Both axes of a prosthetic thumb are driven by a worm, and the same worm serves both. It must hold the thumb with the motor off.

It meshes with a bought bronze wheel: module 0.5, 28 teeth, throated for a single-start right-hand worm of 6 mm pitch diameter, centres 10 mm apart. It rides on the motor's shaft, which is 2.96 mm in diameter and has one flat 1.08 mm from its axis; the shaft must not take thrust. Two bronze guides do that. Their faces are 12 mm apart and 5.8 mm across, with holes for the shaft.

The motor side turns at up to 323 rpm. The joint works at 0.8 N·m, and a clutch in the wheel slips at 1.6 N·m, which is 230 N along the worm. Grease is renewed only at service, and the aim is 500 grips a day for three years. 400 a year.

One start on a 6 mm pitch diameter gives a lead angle of 4.8°, which locks as long as friction stays above about 0.08. The price is sliding under load, so the worm must be much harder and smoother than the bronze. I turn it from 420 stainless, harden it to 52 HRC, and polish it.

The thread is 7.9 mm long, about five turns. At each end a 2 mm hub of 4.6 mm diameter carries the thrust to the guides: 230 N on 9.5 mm² is 24 MPa. The hubs are just smaller than the thread's 4.75 mm root, so the threading tool runs out freely. Their end faces are ground.

Overall length is 11.9 mm, which leaves 0.1 mm between the guides. The D-shaped bore, 3 mm in diameter with its flat at 1.1 mm, slides on the shaft, so the motor gives torque and takes no thrust. The thinnest wall is 0.8 mm, at the hubs.

The part in FreeCAD (millimetres):

```python
"""Worm. Hardened and polished, single start, right hand; it slides on the flat of the motor's shaft"""

import math
import FreeCAD as App
import Part
from FreeCAD import Vector

MOTOR_SHAFT_D = 3
MOTOR_FLAT = 1.1
MODULE = 0.5
WORM_D = 6
PRESSURE_ANGLE = 20
WORM_LEAD = math.pi * MODULE
WORM_L, WORM_THREAD_L, WORM_HUB_D = 11.9, 7.9, 4.6


def flatted(d, flat, z0, z1):
    """A round bar with one flat, that far from its axis toward +x."""
    bar = Part.makeCylinder(d / 2, z1 - z0, Vector(0, 0, z0))
    return bar.cut(Part.makeBox(d, d, z1 - z0, Vector(flat, -d / 2, z0)))


tip, root, slope = WORM_D / 2 + MODULE, WORM_D / 2 - 1.25 * MODULE, math.tan(math.radians(PRESSURE_ANGLE))
gap = [Vector(r, 0, side * (WORM_LEAD / 4 + (r - WORM_D / 2) * slope))
       for r, side in ((root, -1), (tip + 0.1, -1), (tip + 0.1, 1), (root, 1))]
helix = Part.Wire(Part.makeHelix(WORM_LEAD, WORM_LEAD, WORM_D / 2))
turn = helix.makePipeShell([Part.makePolygon(gap + gap[:1])], True, True)

worm = Part.makeCylinder(tip, WORM_THREAD_L, Vector(0, 0, -WORM_THREAD_L / 2))
worm.rotate(Vector(0, 0, 0), Vector(0, 0, 1), 45)
for k in range(-3, 3):
    worm = worm.cut(turn.translated(Vector(0, 0, k * WORM_LEAD)))
worm = worm.fuse(Part.makeCylinder(WORM_HUB_D / 2, WORM_L, Vector(0, 0, -WORM_L / 2)))
worm = worm.cut(flatted(MOTOR_SHAFT_D, MOTOR_FLAT, -WORM_L, WORM_L))

result = worm
Part.show(result)
```
